Four arms of a quadcopter are held at their roots between a deck above and this part below. Take the craft's middle as origin, sizes in mm.

M3 screws come up through it at (±12, ±42) and (±22.3, ±31.5), and the craft lands on their heads. Four more M3 screws, with 5.7 mm heads, hang in the space between the arms at (±15.25, ±15.25); they hold the electronics, and must come out downward without the arms being disturbed.

When a rotor pulls its full 45 N, 154 mm out from the clamped edge, the arm's heel presses down here with about 190 N, some 14 mm fore or aft of the middle. Two thousand a year.

A flat plate does this, routed from 3 mm phenolic laminate. It measures 57 x 95 mm, enough to cover the arm roots and all eight screws, with 3.2 mm holes for them. Four 6.5 mm holes let the 5.7 mm heads of the electronics' screws pass, so those come out with the plate in place. A window in the middle saves weight.

The heels are the hard case. If the plate carried them alone, two heels at each end, 18 mm inside the nearest screws, would give 380 x 18 = 6.8 N m. Across the 26 mm left beside the window that is about 175 MPa, too much for phenolic. The joint therefore relies on tight screws gripping the arms close to the edge. It must be load-tested before flight.

The part in CadQuery (millimetres):

```python
"""Clamp plate."""

import cadquery as cq

CLAMP_T = 3
M3_CLEAR = 3.2
NUT_AT = (22.3, 31.5)
ARM_POST = (12, 42)
STACK_PITCH = 30.5
KEY_HOLE_D = 6.5  # lets the stack screws through the clamp plate
CENTRE_WINDOW = [(0, -14, 3), (6.5, -7, 3), (6.5, 7, 3), (0, 14, 3), (-6.5, 7, 3), (-6.5, -7, 3)]
CLAMP_QUARTER = [(19.5, 11, 12), (28.5, 28, 6), (28.5, 35.5, 6), (16.5, 47.5, 5), (7.5, 47.5, 4), (3, 43, 3)]


def flipped(corners):
    return [(-x, y, r) for x, y, r in reversed(corners)]


def upended(corners):
    return [(x, -y, r) for x, y, r in reversed(corners)]


def rounded(corners):
    """A plate through corners (x, y, radius)."""
    body = cq.Workplane("XY").polyline([c[:2] for c in corners]).close().extrude(CLAMP_T)
    for x, y, r in corners:
        body = body.edges(cq.selectors.NearestToPointSelector((x, y, CLAMP_T / 2))).fillet(r)
    return body


half = upended(CLAMP_QUARTER) + CLAMP_QUARTER
plate = (
    rounded(half + flipped(half))
    .cut(rounded(CENTRE_WINDOW))
    .faces(">Z")
    .workplane(origin=(0, 0, 0))
    .rarray(2 * ARM_POST[0], 2 * ARM_POST[1], 2, 2)
    .hole(M3_CLEAR)
    .rarray(2 * NUT_AT[0], 2 * NUT_AT[1], 2, 2)
    .hole(M3_CLEAR)
    .rarray(STACK_PITCH, STACK_PITCH, 2, 2)
    .hole(KEY_HOLE_D)
)

result = plate
```
